- Holds one end of a robot's cable bundle still while the other end twists by ±225 degrees.
- Datum: the bundle's axis, and the flat top of the flange that it leaves, z = 0.
- The bundle is up to 24 mm across. A 4.5 mm cable tie must grip it at z = 62, and must not slide up or down.
- Two M3 threads in the flange, 24 mm from the axis and 9 mm apart.
- A 7 mm screw head stands 35 mm from the axis, on the same side.
- A cover lies at z = 95.
- Allow 10 N sideways at the tie, from the bundle's pull and the arm's acceleration.
- Dry air, with grease from the cables. Two per robot, 400 a year.

An upright beside the bundle and a foot under two screws make a simple angle. I laser-cut it from 1.5 mm 304 stainless and bend it once; grease and rubbing don't call for a coating.

The upright is 16 mm wide, and its face stands 12 mm from the axis, right against the widest bundle. It ends at z = 69, 7 mm above the tie. There a waist 12 mm wide and 5 mm high traps the 4.5 mm tie, which can't slide either way.

At the bend, 10 N gives 10 × 60.5 = 605 N mm. The section's 16 × 1.5² / 6 = 6 mm³ then sees 101 MPa, about half of 304's yield.

The foot ends 28 mm from the axis, 3.5 mm short of the neighbouring screw head. Its two 3.4 mm holes stop the bracket turning.

The model, in FreeCAD:

```python
"""Tall harness bracket."""

import math
import FreeCAD as App
import Part
from FreeCAD import Vector

CLEAR = {2.5: 2.9, 3: 3.4, 4: 4.5, 5: 5.5}
BUNDLE_R, BRACKET_T, BRACKET_W, BRACKET_TOE, BRACKET_TIP = 12, 1.5, 16, 28, 7
BRACKET_SCREWS = [(-4.5, 24), (4.5, 24)]
TALL_TIE_Z = 62
TIE_W = 4.5
BRACKET_WAIST = 12

tie_z = TALL_TIE_Z

t, top = BRACKET_T, tie_z + BRACKET_TIP


def point(y, z):
    return Vector(-BRACKET_W / 2, y, z)


def bend(radius):
    """Points at the foot, middle and wall end of an arc in the bend."""
    y, z = BUNDLE_R + 2 * t, 2 * t
    d = radius * math.sqrt(0.5)
    return point(y, z - radius), point(y - d, z - d), point(y - radius, z)


outer, inner = bend(2 * t), bend(t)
angle = Part.Wire([
    Part.makePolygon([outer[0], point(BRACKET_TOE, 0), point(BRACKET_TOE, t), inner[0]]).Edges[0],
    Part.LineSegment(point(BRACKET_TOE, 0), point(BRACKET_TOE, t)).toShape(),
    Part.LineSegment(point(BRACKET_TOE, t), inner[0]).toShape(),
    Part.Arc(*inner).toShape(),
    Part.LineSegment(inner[2], point(BUNDLE_R + t, top)).toShape(),
    Part.LineSegment(point(BUNDLE_R + t, top), point(BUNDLE_R, top)).toShape(),
    Part.LineSegment(point(BUNDLE_R, top), outer[2]).toShape(),
    Part.Arc(*reversed(outer)).toShape(),
])
bracket = Part.Face(angle).extrude(Vector(BRACKET_W, 0, 0))

notch_w, notch_h = BRACKET_W - BRACKET_WAIST, TIE_W + 0.5
for side in (-1, 1):
    corner = Vector(side * BRACKET_W / 2 - notch_w / 2, BUNDLE_R - 2 * t, tie_z - notch_h / 2)
    bracket = bracket.cut(Part.makeBox(notch_w, 4 * t, notch_h, corner))

for x, y in BRACKET_SCREWS:
    bracket = bracket.cut(Part.makeCylinder(CLEAR[3] / 2, t, Vector(x, y, 0)))

result = bracket
Part.show(result)
```
